- Supports and guides the lower run of an energy chain beside a moving bridge's beam.
- Datum: the bridge's middle, on the top faces of its two end shoes. The shoes support the tray from y = 630 outward on both sides.
- Screws, all on the tray's middle line: M5 into the shoes at y = ±710; M6 down through one shoe at y = 654 and 672.
- Chain: 40 wide, 25 high; its fixed bracket sits at y = 165, with two M5 screws 9 mm either side of the middle line.
- Three cables, 10, 8 and 8 mm thick, come up from below between y = -570 and -515.
- Room: 31 mm from the middle line toward the carriage; 30 mm the other way at the shoes, where strikers stand 18 mm above them; 35 mm upward.
- Load: about 2 kg/m of chain and cable.
- Damp, dusty air; 25 a year.

Between the shoes the tray hangs free over 1,260 mm. A flat strip would sag, so both long edges are folded up 28 mm. The resulting channel, 58 wide in 1.5 mm sheet, bends about 0.4 mm under its own weight and the cables.

The same walls guide the chain: 55 mm inside for a 40 mm chain, and slightly higher than its 25 mm. They stay 2 mm inside the limit toward the carriage, 1 mm clear of the strikers on the other side and 7 mm under the height limit.

A window 65 x 40 mm lets the cables up through the floor. Its corners have a 6 mm radius. Left bare, its rim would be a cut edge 1.5 mm thick. The cables lie across it on a moving bridge, so it would wear through their jackets, and one of them carries 400 V. About 200 mm of slotted plastic edge strip is therefore pressed round the whole rim before the cables go in. The strip is at most 2 mm thick at the rim, which leaves the cables 3 mm at each end of the window. Its lips are at most 5 mm deep, because the floor beside the window is flat for only 6 mm before the folds begin. The holes for the screws at the shoes lie on the middle line, where a key reaches them from above.

Pre-galvanised sheet needs no painting after cutting. The length is 1,450 mm, so each end rests on 95 mm of shoe. One laser cut, two folds of equal height and the edge strip make the piece.

The model, in build123d:

```python
"""Cross tray.

x is the brief's y, from the bridge's middle; y = 0 is the tray's middle line, 120 mm beside the bridge's; z = 0 lies on the shoes' top faces.
"""

import math
from functools import cache
from build123d import *

X, Y, Z = Vector(1, 0, 0), Vector(0, 1, 0), Vector(0, 0, 1)
NEAR, FAR = SIDES = (-1, 1)
CLEAR = {4: 4.5, 5: 5.5, 6: 6.6, 8: 9, 10: 11, 12: 13.5, 14: 16, 16: 17.5, 20: 22}
GRID = 40
SIDE_Y = 730
X_RAIL_Y = SIDE_Y - GRID / 2
TRAVEL_DOG_Y = 654
DOG_BAR_SCREW_Y = 672
TRAY_W, TRAY_H, TRAY_T = 58, 28, 1.5  # cable trays
Y_TRAY_HALF = 725
CABLE_WAY = (40, -575, -510)  # the cables' window; a plastic edge strip, not drawn, is pressed round its rim
CARRIER_SCREWS = (-9, 9)
Y_CARRIER_END = 165


def span(x0, x1, y0, y1, radius=0, mode=Mode.ADD):
    """A rectangle by its edges, in a sketch."""
    with Locations(((x0 + x1) / 2, (y0 + y1) / 2)):
        if radius:
            RectangleRounded(abs(x1 - x0), abs(y1 - y0), radius, mode=mode)
        else:
            Rectangle(abs(x1 - x0), abs(y1 - y0), mode=mode)


def pierce(points, d):
    with Locations(*points):
        Circle(d / 2, mode=Mode.SUBTRACT)


class Fold:
    """Sheet with parallel bends along x. legs: the underside's lengths from corner to corner; angles: + folds up; leg base lies about y = 0."""

    def __init__(self, t, radius, legs, angles, base):
        self.t, self.radius, self.legs, self.angles = t, radius, legs, angles
        self.k = 0.38 if radius <= t else 0.43
        self.setback = [0, *((radius + t * (a > 0)) * math.tan(math.radians(abs(a) / 2)) for a in angles), 0]
        self.heading = [sum(angles[:i]) - sum(angles[:base]) for i in range(len(legs))]
        self.way = [Vector(0, math.cos(math.radians(a)), math.sin(math.radians(a))) for a in self.heading]
        corners, flats, v = [Vector()], [], 0
        for i, leg in enumerate(legs):
            corners.append(corners[-1] + self.way[i] * leg)
            flats.append((v, v + leg - self.setback[i] - self.setback[i + 1]))
            v = flats[-1][1] + math.radians(abs((*angles, 0)[i])) * (radius + self.k * t)
        self.corners = [c - corners[base] - Y * (legs[base] / 2) for c in corners]
        shift = self.setback[base] - legs[base] / 2 - flats[base][0]
        self.flats = [(a + shift, b + shift) for a, b in flats]
        self.edges = self.flats[0][0], self.flats[-1][1]

    def flat(self, leg, distance):
        """Where a point of a leg, so far from the leg's first corner, lies in the blank."""
        return self.flats[leg][0] + distance - self.setback[leg]

    def bent(self, blank):
        """The blank as it comes off the brake."""
        def strip(v0, v1):
            return (blank & Face.make_rect(9000, v1 - v0, Plane((0, (v0 + v1) / 2, 0)))).faces()

        parts = []
        for i, (v0, v1) in enumerate(self.flats):
            place = Location(self.corners[i] + self.way[i] * self.setback[i], (self.heading[i], 0, 0)) * Location((0, -v0, 0))
            parts += [place * Solid.extrude(face, Z * self.t) for face in strip(v0, v1)]
            for face in strip(v1, self.flats[i + 1][0]) if i < len(self.angles) else ():
                x0, x1, angle = face.bounding_box().min.X, face.bounding_box().max.X, self.angles[i]
                cut = Face(Wire.make_polygon([(x0, v1, 0), (x1, v1, 0), (x1, v1, self.t), (x0, v1, self.t)]))
                hinge = Axis((0, v1, self.radius + self.t), X) if angle > 0 else Axis((0, v1, -self.radius), -X)
                parts.append(place * Solid.revolve(cut, abs(angle), hinge))
        return parts[0].fuse(*parts[1:]).clean()


TRAY = Fold(TRAY_T, TRAY_T, [TRAY_H, TRAY_W, TRAY_H], [90, 90], 1)


def cross_tray_blank():
    wide, y0, y1 = CABLE_WAY
    with BuildSketch() as blank:
        span(-Y_TRAY_HALF, Y_TRAY_HALF, *TRAY.edges, 3)
        span(y0, y1, -wide / 2, wide / 2, 6, Mode.SUBTRACT)
        pierce([(s * X_RAIL_Y, 0) for s in SIDES] + [(Y_CARRIER_END, x) for x in CARRIER_SCREWS], CLEAR[5])
        pierce([(TRAVEL_DOG_Y, 0), (DOG_BAR_SCREW_Y, 0)], CLEAR[6])
    return blank.sketch


@cache
def make_cross_tray():
    with BuildPart() as part:
        add(TRAY.bent(cross_tray_blank()))
    return part.part


result = make_cross_tray()
```
